One shaft in a pool cleaner turns two rollers through two T5 toothed belts, each 10 mm wide, running side by side with their centres 12.5 mm apart in gritty, chlorinated water. The shaft turns at 52 rpm and the rollers, which have 32 teeth, should turn at 39 rpm; its end is 10 mm across with two flats 7.5 mm apart. Separate flanges close both ends, which leaves 23.5 mm of length for the pulley, and at worst a single jammed belt takes the whole 3.75 N·m. Plan for 20,000 a year.

The ratio of 39 to 52 with 32 teeth gives 24 teeth. Acetal runs wet, does not corrode and moulds accurate teeth.

Each belt has an 11 mm toothed ring, with a 1.5 mm flange of 43 mm diameter between them. The mould parts at that flange, so both rings have draft away from it and no slide is needed. It is also why the outer flanges are separate.

A solid body would sink and spoil the teeth. It is cored from both sides instead, leaving a hub wall of 2.3 mm, a rim of about 2 mm under the grooves, a web in the middle and six spokes on each side.

The bore has flats 7.6 mm apart and opens a little over the last 4 mm at each end, so it starts easily on the shaft. That leaves 15.5 mm of close fit. The 3.75 N·m presses on the flats' outer edges with about 33 MPa, which acetal takes for a short jam.

The model, in CadQuery:

```python
"""Motor pulley. Two toothed rings with a flange between them."""

import math
import cadquery as cq

RIB = 1.6
DRAFT = 1
PIN_DRAFT = 0.6
ROOT_R = 0.8
BELT_PITCH = 5
MOTOR_TEETH = 24
GROOVE_DEPTH = 1.75
PULLEY_FACE = 11
PULLEY_FLANGE_T = 1.5
PULLEY_FLANGE_D = 43
PULLEY_LEAD = 4
PULLEY_L = 2 * PULLEY_FACE + PULLEY_FLANGE_T
SHAFT_SEAT_D = 10
SHAFT_FLAT = 3.75
SIDES = (-1, 1)


def tan(angle):
    return math.tan(math.radians(angle))


def spin(*points):
    """Revolves an outline of (radius, z) about Z."""
    return cq.Workplane("XZ").polyline(points).close().revolve(360, (0, 0, 0), (0, 1, 0))


def d_hole(d, flat, z, depth, draft=0):
    """The cutter for a round hole with two flats."""
    profile = cq.Sketch().circle(d / 2).rect(2 * flat, 2 * d, mode="i")
    return cq.Workplane("XY", origin=(0, 0, z)).placeSketch(profile).extrude(depth, taper=draft)


def tip_radius(teeth):
    return teeth * BELT_PITCH / (2 * math.pi) - 0.42  # T5 pulley, DIN 7721


def tooth_groove(length):
    """The cutter for one groove, which widens from z = 0 toward both ends; its origin is at the tip radius."""
    mouth = 1.5
    points = [
        (-GROOVE_DEPTH, GROOVE_DEPTH * tan(25) - mouth),
        (1, -mouth - tan(25)),
        (1, mouth + tan(25)),
        (-GROOVE_DEPTH, mouth - GROOVE_DEPTH * tan(25)),
    ]
    # the root corners are round above the flange and sharp below it
    upper = cq.Workplane("XY").polyline(points).close().extrude(length, taper=-PIN_DRAFT)
    lower = (
        cq.Workplane("XY", origin=(0, 0, -length))
        .polyline(points)
        .close()
        .offset2D(length * tan(PIN_DRAFT), "intersection")
        .extrude(length, taper=PIN_DRAFT)
    )
    return upper.union(lower).val()


half, hub, rim = PULLEY_L / 2, SHAFT_SEAT_D / 2 + 2.3, tip_radius(MOTOR_TEETH) - 3.8
tip = tip_radius(MOTOR_TEETH) + 0.06
groove = tooth_groove(half)

pulley = (
    cq.Workplane("XY")
    .circle(tip)
    .extrude(half, both=True, taper=PIN_DRAFT)
    .polarArray(tip, 0, 360, MOTOR_TEETH)
    .eachpoint(lambda loc: groove.moved(loc), combine="cut")
)
pulley = pulley.union(cq.Workplane("XY").circle(PULLEY_FLANGE_D / 2).extrude(PULLEY_FLANGE_T / 2, both=True))

for i in SIDES:
    pulley = pulley.cut(spin((hub, i * half), (hub + 0.2, i * 1.5), (rim - 0.2, i * 1.5), (rim, i * half)))

spoke = cq.Workplane("XY").rect(2 * (rim + 1), RIB + 0.4).extrude(half, both=True, taper=DRAFT)
for k in range(3):  # spokes
    pulley = pulley.union(spoke.rotate((0, 0, 0), (0, 0, 1), 60 * k))

lead = d_hole(SHAFT_SEAT_D + 0.6, SHAFT_FLAT + 0.3, -half, PULLEY_LEAD, 3.5)
pulley = pulley.cut(lead).cut(lead.mirror("XY"))
pulley = pulley.cut(d_hole(SHAFT_SEAT_D + 0.1, SHAFT_FLAT + 0.05, -half, PULLEY_L))


def in_pocket(edge):
    """Whether the edge is an inside corner of a pocket between the spokes."""
    p = edge.positionAt(0.5)
    return hub - 0.1 < math.hypot(p.x, p.y) < rim + 0.1 and abs(p.z) < half - 0.1


result = pulley.edges().filter(in_pocket).fillet(ROOT_R)
```
